- Cross bar on the end of a gripper's piston rod; it shares the push between two links, one to each jaw.
- Datum: the line through the two link pins, which are 3.58 mm across and 18.7 mm apart. The pins must turn freely.
- Each link has two plates with a 7.6 mm gap, and the bar works in that gap.
- The links are connecting links of ANSI 35 roller chain. Each one's other pin, 9.525 mm away, carries a jaw's tail, 7 mm across, in the same gap. With the jaws shut, the jaw's arm comes within 4.8 mm of the centre of the bar's pin.
- The rod meets the bar midway between the pins, at right angles. Its 5.97 mm shoulder lies 3.5 mm behind the datum. Its M5 stud is 8 mm long, the first 2 mm without thread.
- The rod pushes with 141 N at most; with the jaws shut, each link also presses inward with about 320 N. A knock on one open jaw pushes a single pin back with 163 N.
- A fixed block stands 6.8 mm behind the datum when the jaws are open.
- Quantity: 3,000 a year.

Both jaws move alike only if the two pin holes are parallel and evenly placed. I mill the bar from C45 flat and ream both holes in one set-up, then nickel plate it.

The holes are 3.65 mm, a running fit on the pins. The bar is 7.4 mm high, which leaves 0.2 mm in the links' gap. Its ends are round, 7 mm across, so the jaws' arms close with 1.3 mm to spare where a square corner, 4.95 mm from the pin's centre, would hit them, and 1.7 mm of wall stays around each pin.

The M5 thread goes right through, which gives the stud 5 mm of engagement. It is also the weak point, because only 2.4 mm of height is left beside it. The knock's 163 N at 9.35 mm is 1,525 N mm, and on that section it makes 78 MPa. The links' inward thrust makes 19 MPa. C45 carries both easily. A small countersink clears the thread's first turn, so the rod's shoulder seats flat.

The model, in build123d:

```python
"""Knuckle. A cross bar along y, tapped for the rod along x."""

import math
from build123d import *

M5 = 5
LEAD_IN = 0.3
END_PLAY = 0.2  # of the bar in the links' gap
TAIL_D = 7
LINK_GAP = 7.6
JOURNAL_HOLE = 3.65  # runs on the ANSI 35 pin
KNUCKLE_PITCH = 18.7  # the links stop 11 degrees short of dead centre
TAIL_HEIGHT = LINK_GAP - END_PLAY


def rims(builder, diameter, *heights):
    """The round edges of that diameter at those heights."""
    return [edge for edge in builder.edges().filter_by(GeomType.CIRCLE)
            if math.isclose(2 * edge.radius, diameter, abs_tol=1e-4)
            and any(math.isclose(edge.arc_center.Z, z, abs_tol=1e-4) for z in heights)]


with BuildPart() as knuckle:
    with BuildSketch():
        SlotCenterToCenter(KNUCKLE_PITCH, TAIL_D, rotation=90)
    extrude(amount=TAIL_HEIGHT / 2, both=True)
    with GridLocations(0, KNUCKLE_PITCH, 1, 2):
        Hole(JOURNAL_HOLE / 2)
    chamfer(rims(knuckle, JOURNAL_HOLE, -TAIL_HEIGHT / 2, TAIL_HEIGHT / 2), LEAD_IN)
    with Locations(Plane.YZ.offset(TAIL_D / 2)):
        CounterSinkHole(M5 / 2, (M5 + LEAD_IN) / 2, counter_sink_angle=90)

result = knuckle.part
```
